In each channel of a pipette, air passes between a flexible hose and a sliding tip carrier. This part turns the air line from upright to level, on top of the carrier. It rides with the carrier, up to 18.2 mm at a time.

Heights are in mm from the carrier's top face.
- Carrier: an upright socket 1.6 wide and 3.5 deep, above an airway of 1.0. The joint must be airtight.
- Hose: polyurethane, 2.0 outside and 1.2 inside. It leaves level and needs 4 of straight length to grip.
- Above: the ejector's beam comes down to 4.5. Neither this part nor the hose may touch it.
- Below: a drive blade round the carrier's top rises to 0.2.
- Air: 120 µL in 2 s, at up to 0.1 bar.

Eight channels and 4,000 pipettes make 32,000 a year.

Height decides the shape. A bend of 3 mm radius, starting 0.1 mm above the carrier, puts the level leg's axis at 3.1 mm. Stretched over the tube, the hose is about 2.2 mm thick, so its top is at 4.2 mm, which is 0.3 mm below the beam. With a radius of 3.5 mm the hose would reach 4.7 mm and be struck.

So tight a bend stretches the tube's outer side by 0.75/3 = 25%. Annealed stainless 304 can take that, so I bend the part from capillary tube of 1.5 × 1.0 mm.

That size suits both ends. It leaves 0.05 mm all round in the socket for adhesive, which seals the joint. The hose is stretched by a quarter, from 1.2 to 1.5 mm, and so grips without a clamp. The level leg has 4 mm of straight tube for it, with a 0.15 mm chamfer so that the end doesn't cut the hose.

The 1 mm bore is ample: 60 mm³/s through 0.79 mm² is only 76 mm/s.

The model, in build123d:

```python
"""Elbow."""

from build123d import *

TUBE = 1.5
TUBE_CHAMFER = 0.15
AIRWAY = 1
SOCKET_L = 3.5
STUB = 4
ELBOW_R = 3
ELBOW_END = (ELBOW_R + STUB, 0, ELBOW_R + 0.1)

with BuildPart() as elbow:
    with BuildLine(Plane.XZ):
        FilletPolyline((0, -SOCKET_L), (0, ELBOW_END[2]), ELBOW_END[::2], radius=ELBOW_R)
    with BuildSketch(Plane.XY.offset(-SOCKET_L)):
        Circle(TUBE / 2)
        Circle(AIRWAY / 2, mode=Mode.SUBTRACT)
    sweep()
    chamfer(faces().sort_by(Axis.X)[-1].outer_wire().edges(), TUBE_CHAMFER)

result = elbow.part
```
